Close the open hub of a hollow robot arm, and let its cables in on the joint's axis.

The hub's face is flat and at least 285 mm across, with a 238 mm opening. Six M5 threads, 10 mm deep, lie on a 260 mm circle, evenly spaced. The cable bundle is 36 mm thick and twists as the joint swings. A split rubber grommet protects it; this fits a 44 mm hole and has a 4 mm wide groove. The harness arrives finished, so connector modules of 15 × 34 mm must pass before the grommet is clipped in.

Loads are the cables' pull and an occasional knock. Dust, grit and coolant splash reach the outside. The cover comes off for service. One per robot, 300 a year.

A flat disc does this job, so I laser cut it from S235 sheet; no bend or machining is needed. The sheet is 4 mm thick to fill the grommet's groove, and that also stands a knock across the 238 mm opening.

The outside is 276 mm. That overlaps the hub's face by 19 mm all round and stays inside its edge. Six 5.5 mm holes on 260 mm leave about 5 mm of metal to the rim.

The central hole is 44 mm for the grommet. A connector module measures 37 mm across its corners, so it passes with the grommet out. Tumbling takes off the sharp laser edges, which matters where cables are drawn through, and powder coating keeps off coolant.

The model, in build123d:

```python
"""Shoulder cover."""

from collections import namedtuple
from build123d import *

CLEAR = {3: 3.4, 4: 4.5, 5: 5.5, 6: 6.6, 8: 9, 10: 11, 12: 13.5, 14: 15.5, 16: 17.5}
J2_OUTPUT = 152
J2_CARRIER_D = 253
COVER_THICK = 4
GROMMET_HOLE = 44
Hub = namedtuple("Hub", "at d face carrier_d output relief_d pocket_d floor circle screw ports cover_d cover_circle")
J2_HUB = Hub((0, 0), 290, 146, J2_CARRIER_D, J2_OUTPUT, 150, 236, 192, 200, 16, 100, 276, 260)
hub = J2_HUB

with BuildPart() as cover:
    with BuildSketch():
        Circle(hub.cover_d / 2)
        Circle(GROMMET_HOLE / 2, mode=Mode.SUBTRACT)
        with PolarLocations(hub.cover_circle / 2, 6):
            Circle(CLEAR[5] / 2, mode=Mode.SUBTRACT)
    extrude(amount=COVER_THICK)

result = cover.part
```
